Please cover the open sides of a vibratory feeder's drive. Inside are a 230 V magnet and leaf springs that shake at 50 Hz.

The datum is the underside of the drive's round base; angles run anticlockwise from the right.
- Base: 197.8 mm across, 30 mm high. M5 threads in its rim at 21 mm height, at 42°, -129° and -147°. It is zinc-plated steel, and earthed.
- Above it a plate 196 mm across, its underside at 99 mm. It twists by up to 1° each way and sinks 0.44 mm as it does. Nothing may touch it.
- The magnet's 5 mm cable leaves at 160°, 55 mm up, through a rubber grommet that needs a 9.5 mm hole.

The cover must lift off over the plate, once the bowl, 250 mm across, is unscrewed from it. Dry room, 30 a year.

The drive is round, so the cover is a rolled strip: 1 mm DC01 steel, 92 mm high and about 624 mm long when flat. All holes are laser cut before rolling, and the strip is powder coated afterwards. Round each of the three screw holes a ring 12 mm across is masked on both faces and stays bare, so that the screws earth the cover to the base. Coated all over, it could turn live if the magnet's cable chafed through. Spinning or drawing a closed ring would need a tool for no gain.

Its inside is 198 mm across, which slips over the 197.8 mm base and passes the plate when it is lifted off. Before that, with the mains unplugged, the cable is disconnected at its outer end. The cover is unscrewed and raised 35 mm, and through the 10 mm gap that this opens above the base the cable is drawn in through the grommet. The grommet comes out too: its lip stands 2 mm inside, and the plate leaves only 1 mm. The cover reaches from 5 to 97 mm. The lower edge still overlaps the base by 25 mm. The upper edge stays 2 mm under the moving plate, which sinks only 0.44 mm, and the gap is too narrow for a finger.

I leave the seam open by half a degree, just under 1 mm, instead of welding it. It lies at -138°, midway between the two close screws, so each edge is held down and cannot buzz. The third screw holds the far side.

The part in CadQuery (millimetres):

```python
"""Shroud."""

import math
import cadquery as cq

CLEAR = {3: 3.4, 4: 4.5, 5: 5.5, 6: 6.6, 8: 9}  # ISO 273 medium


def sin(degrees):
    return math.sin(math.radians(degrees))


def cos(degrees):
    return math.cos(math.radians(degrees))


def polar(radius, degrees, centre=(0, 0)):
    return centre[0] + radius * cos(degrees), centre[1] + radius * sin(degrees)


DRIVE_D = 198
DRIVE_BASE_H = 30
SHROUD_T, SHROUD_Z, SHROUD_SEAM, SHROUD_SCREWS, SHROUD_SCREW_Z = 1, (5, 97), -138, (-147, -129, 42), 21
SHROUD_LEAD, SHROUD_LEAD_D = 160, 9.5
CLIP_D = 5
CLIP_T = 0.8
CLIP_LINER = 1.5
CLIP_POST = 20
CLIP_AXIS = CLIP_D / 2 + CLIP_LINER + CLIP_T
SHROUD_LEAD_Z = DRIVE_BASE_H + CLIP_POST + CLIP_AXIS

SHROUD_GAP = 0.5  # degrees at the seam

r = DRIVE_D / 2
part = (
    cq.Workplane("XZ")
    .moveTo(r, SHROUD_Z[0])
    .rect(SHROUD_T, SHROUD_Z[1] - SHROUD_Z[0], centered=False)
    .revolve(360 - SHROUD_GAP, (0, 0, 0), (0, 1, 0))
    .rotate((0, 0, 0), (0, 0, 1), SHROUD_SEAM + SHROUD_GAP / 2)
)
for angle, z, d in [*[(a, SHROUD_SCREW_Z, CLEAR[5]) for a in SHROUD_SCREWS], (SHROUD_LEAD, SHROUD_LEAD_Z, SHROUD_LEAD_D)]:
    inward = cq.Plane(origin=(*polar(r + 2, angle), z), xDir=(0, 0, 1), normal=(*polar(-1, angle), 0))
    part = part.cut(cq.Workplane(inward).circle(d / 2).extrude(4))

result = part
```
